- Pivot of a lever clamp's head. The lever and cams turn on it, and the pad slides on it.
- From the middle outward it passes through:
  - the arm's nose, 8.8 mm wide, bored 12.2 mm;
  - the lever's cheeks, out to 6.75 mm;
  - a cam plate on each side, from 6.75 to 10.75 mm, bored 12.2 mm;
  - a side washer on each cam, bored 13 mm;
  - the pad's sides, 31 mm over their outside, with slots 12.6 mm wide.
- Must keep all of these together and leave the pad free to slide.
- Load: 2,500 N up from each cam, taken by the nose.
- Greased now and then, in grinding dust.
- 10,000 a year, fitted once for life.

A 12 mm shank suits the bores. Each cam loads it 8.75 mm from the middle, and half the nose's reaction acts at 2.2 mm, so bending is 2,500 × 6.55 / 170 = 96 MPa. Wear matters more than strength, so the shank is case-hardened 16MnCr5.

Riveting straight onto the pad would pinch it. The shank therefore ends in a shoulder 31.4 mm from the head, which leaves the pad 0.4 mm of play however hard the rivet is set. An 8 mm tail passes through a bought washer, 20 mm across and 1.5 mm thick, and is riveted to a 13 mm head. The tail stays soft for this.

The formed head is 20 mm across, well over the 12.6 mm slots. Cold heading makes head, shank and tail without cutting. Over both heads the fitted pin is 38 mm long.

The model, in FreeCAD:

```python
"""Main pin."""

import math

import FreeCAD as App
import Part
from FreeCAD import Vector

MAIN_D, MAIN_HEAD = 12, (20, 3.2)  # heads: across, high
TAIL_D, TAIL_HEAD = 8, (13, 1.9)
END_WASHER = (8.4, 20, 1.5)
UNDER_HEAD_R = 0.2
END_PLAY = 0.4
PAD_W = 31
SHOULDER_Y = (PAD_W + END_PLAY) / 2  # the main pin's shoulder leaves the pad free


def pin_end(d, length, head_d, head_h):
    """A shank along z, and its head, a shallow dome."""
    # the dome's sphere goes through the top and the unrounded rim
    rim_r = head_h / 2
    dome_r = ((head_d / 2) ** 2 + rim_r**2) / (2 * rim_r)
    dome_z = length + head_h - dome_r

    # the rim's rounding touches the dome at this angle above the horizontal
    rim_x = head_d / 2 - rim_r
    angle = math.acos(rim_x / (dome_r - rim_r))
    rim_z = dome_z + (dome_r - rim_r) * math.sin(angle)

    def on_arc(x, z, r, a):
        return Vector(x + r * math.cos(a), 0, z + r * math.sin(a))

    top = Vector(0, 0, length + head_h)
    base = Vector(0, 0, 0)
    shank_start = Vector(d / 2, 0, 0)
    shank_end = Vector(d / 2, 0, length - UNDER_HEAD_R)
    under_head_mid = on_arc(
        d / 2 + UNDER_HEAD_R, length - UNDER_HEAD_R, UNDER_HEAD_R, math.radians(135)
    )
    under_head = Vector(d / 2 + UNDER_HEAD_R, 0, length)
    head_corner = Vector(head_d / 2, 0, length)
    rim_start = Vector(head_d / 2, 0, rim_z)
    rim_mid = on_arc(rim_x, rim_z, rim_r, angle / 2)
    rim_end = on_arc(0, dome_z, dome_r, angle)
    dome_mid = on_arc(0, dome_z, dome_r, (angle + math.pi / 2) / 2)

    section = Part.Wire([
        Part.LineSegment(top, base).toShape(),
        Part.LineSegment(base, shank_start).toShape(),
        Part.LineSegment(shank_start, shank_end).toShape(),
        Part.Arc(shank_end, under_head_mid, under_head).toShape(),
        Part.LineSegment(under_head, head_corner).toShape(),
        Part.LineSegment(head_corner, rim_start).toShape(),
        Part.Arc(rim_start, rim_mid, rim_end).toShape(),
        Part.Arc(rim_end, dome_mid, top).toShape(),
    ])
    return Part.Face(section).revolve(Vector(0, 0, 0), Vector(0, 0, 1), 360)


main_end = pin_end(MAIN_D, SHOULDER_Y, *MAIN_HEAD)
main_end.rotate(Vector(0, 0, 0), Vector(1, 0, 0), 180)
shank = Part.makeCylinder(MAIN_D / 2, SHOULDER_Y)
tail_end = pin_end(TAIL_D, SHOULDER_Y + END_WASHER[2], *TAIL_HEAD)
pin = main_end.fuse(shank).removeSplitter().fuse(tail_end).removeSplitter()

shoulder_edges = [
    e for e in pin.Edges
    if all(
        abs(v.Z - SHOULDER_Y) < 1e-4 and abs(math.hypot(v.X, v.Y) - TAIL_D / 2) < 1e-4
        for v in e.Vertexes
    )
]
pin = pin.makeFillet(UNDER_HEAD_R, shoulder_edges)

result = pin
Part.show(result)
```
